The last pinion of a servo's train drives the output wheel and sees the highest tooth force in the product: 285 N at stall. It runs free on a fixed 2 mm hardened pin. z = 0 is the top of the gear below it on the same pin.

- Output wheel: 43 teeth, module 0.4, shift −0.5, 17.6 mm across, 11.0 mm away, teeth from z = 0.05 to 3.95, with 0.15 mm of end play.
- It is driven through a 48-tooth wheel, 14.8 mm across and 2.0 mm thick, which must be fixed to it and pass above the output wheel.
- A second gear's bell, 10.8 mm across, stands 9.0 mm away on the other side, up to z = 4.05.
- A fixed bush closes the space at z = 7.15.
- Up to 260 rpm, greased. 20,000 a year.

At 11.0 mm centres and module 0.4 there is room for 12 teeth. A shift of +0.5 prevents undercut and thickens the roots. 285 N on a 3.9 mm face gives about 610 MPa with a form factor of 0.3, so the piece is 16MnCr5, turned, hobbed and case-hardened. The root of 4.2 mm leaves 1.09 mm around the 2.02 mm bore.

The teeth run 4.45 mm up, past the output wheel, so the driving wheel clears both that and the bell. Above them the same teeth are turned down from 6.0 to 5.3 mm over 2.0 mm. The wheel slides on from the top, rests on the shoulder and turns the pinion through tooth flanks. Its hole is 0.03 mm larger than the turned-down teeth, and retaining compound in that gap keeps it from lifting.

A 3.8 mm hub, smaller than the tooth roots, lets the hob run out and takes the thrust at the bush. The total length is 7.05 mm, which leaves 0.05 mm at each end.

The part in build123d (millimetres):

```python
"""Third pinion. z = 0 is its lower face, 0.05 mm above the top of the gear below it."""

from math import acos, cos, pi, radians, sin, tan
from build123d import *

THIRD_PINION = (0.4, 12, 0.5)
BACKLASH = 0.01


def tip_d(gear):
    return round(gear[0] * (gear[1] + 2 + 2 * gear[2]), 2)


def root_d(gear):
    return round(gear[0] * (gear[1] - 2.5 + 2 * gear[2]), 2)


GEAR_BORE, BREAK = 2.02, 0.15  # bores are gauged after hardening, and the pin's grade is chosen to suit
BUSH_L = 1.8
PIN_SOCKET_Z = 23.3
END_FLOAT, GEAR_GAP = 0.15, 0.45  # the whole float on each axis, and the room between gears that overlap in plan
LARGE_STUB = (5.3, 4.3, -0.03)
FIRST_FACE, SECOND_FACE, THIRD_FACE, OUTPUT_FACE = 1.1, 1.3, 2.0, 3.9
FIRST_Z = PIN_SOCKET_Z + BUSH_L + END_FLOAT / 3
SECOND_Z = FIRST_Z + FIRST_FACE + GEAR_GAP
THIRD_Z = SECOND_Z + SECOND_FACE + GEAR_GAP
THIRD_WHEEL_Z = THIRD_Z + OUTPUT_FACE + GEAR_GAP + 0.1  # the output has end play of its own
OUTER_BUSH_Z = THIRD_WHEEL_Z + THIRD_FACE + GEAR_GAP
CENTRE_BUSH_Z = OUTER_BUSH_Z + 0.2
THIRD_PINION_FACE, THIRD_L, THIRD_HUB_D = THIRD_WHEEL_Z - THIRD_Z, CENTRE_BUSH_Z - END_FLOAT / 3 - THIRD_Z, 3.8
UP = (Align.CENTER, Align.CENTER, Align.MIN)
CUT = Mode.SUBTRACT


def polar(r, angle):
    return r * cos(angle), r * sin(angle)


def prism(sketch, z0, z1, draft=0, mode=Mode.ADD):
    """Extrudes a sketch from z0 to z1, narrowing towards z1."""
    for face in sketch.faces():
        extrude(Pos(0, 0, z0) * face, amount=abs(z1 - z0), dir=(0, 0, 1 if z1 > z0 else -1), taper=draft, mode=mode)


def lead_in(x, y, d, z, way, size=0.2):
    """Chamfers the mouth, at z, of a hole that runs up (way = 1) or down (-1)."""
    with Locations(Location((x, y, z), (0 if way > 0 else 180, 0, 0))):
        Cone(d / 2 + size, d / 2 - size, 2 * size, align=UP, mode=CUT)


def turned(points):
    """Half section (diameter, z) of a round piece, for revolving about z."""
    with BuildSketch(Plane.XZ, mode=Mode.PRIVATE) as sketch:
        with BuildLine():
            Polyline(*[(d / 2, z) for d, z in points], close=True)
        make_face()
    return sketch.sketch


def tooth_outline(gear, tip, root, thin, pressure_angle=20):
    """Involute teeth between two diameters, one of them centred on +x."""
    module, count, shift = gear
    angle, pitch_r = radians(pressure_angle), module * count / 2
    involute = lambda a: tan(a) - a
    thickness = module * (pi / 2 + 2 * shift * tan(angle)) - thin
    half = lambda r: thickness / (2 * pitch_r) + involute(angle) - involute(acos(min(pitch_r * cos(angle) / r, 1)))
    spans, step = 4 if count < 17 else 2, 2 * pi / count  # a small pinion's flank takes two arcs
    flank = [(root + (tip - root) * k / spans) / 2 for k in range(spans + 1)]
    points = []
    for k in range(count):
        points += [*(polar(r, k * step - half(r)) for r in flank), polar(tip / 2, k * step),
                   *(polar(r, k * step + half(r)) for r in flank[::-1]), polar(root / 2, (k + 0.5) * step)]
    with BuildSketch(mode=Mode.PRIVATE) as sketch:
        with BuildLine():
            add([Edge.make_three_point_arc(*arc) for arc in zip(points[::2], points[1::2], [*points[2::2], points[0]])])
        make_face()
    return sketch.sketch


def tooth_gaps(gear, pressure_angle=20, backlash=BACKLASH):
    """The gaps between the teeth of a blank."""
    teeth = tooth_outline(gear, tip_d(gear) + 0.01, root_d(gear), backlash, pressure_angle)
    with BuildSketch(mode=Mode.PRIVATE) as sketch:
        Circle(tip_d(gear) / 2 + 0.3)
        add(teeth, mode=CUT)
    return sketch.sketch


def third_pinion_blank():
    tip, stub, seat = tip_d(THIRD_PINION), LARGE_STUB[0], THIRD_PINION_FACE + THIRD_FACE
    return [(tip - 2 * BREAK, 0), (tip, BREAK), (tip, THIRD_PINION_FACE), (stub, THIRD_PINION_FACE), (stub, seat - BREAK), (stub - 2 * BREAK, seat),
            (THIRD_HUB_D, seat), (THIRD_HUB_D, THIRD_L)]


gear = THIRD_PINION
blank = third_pinion_blank()
bore = GEAR_BORE

foot, head = blank[0][1], blank[-1][1]
with BuildPart() as part:
    revolve(turned([(bore, foot), *blank, (bore, head)]), Axis.Z)
    prism(tooth_gaps(gear), foot, head, mode=CUT)
    if bore:
        lead_in(0, 0, bore, foot, 1, BREAK)

result = part.part
```
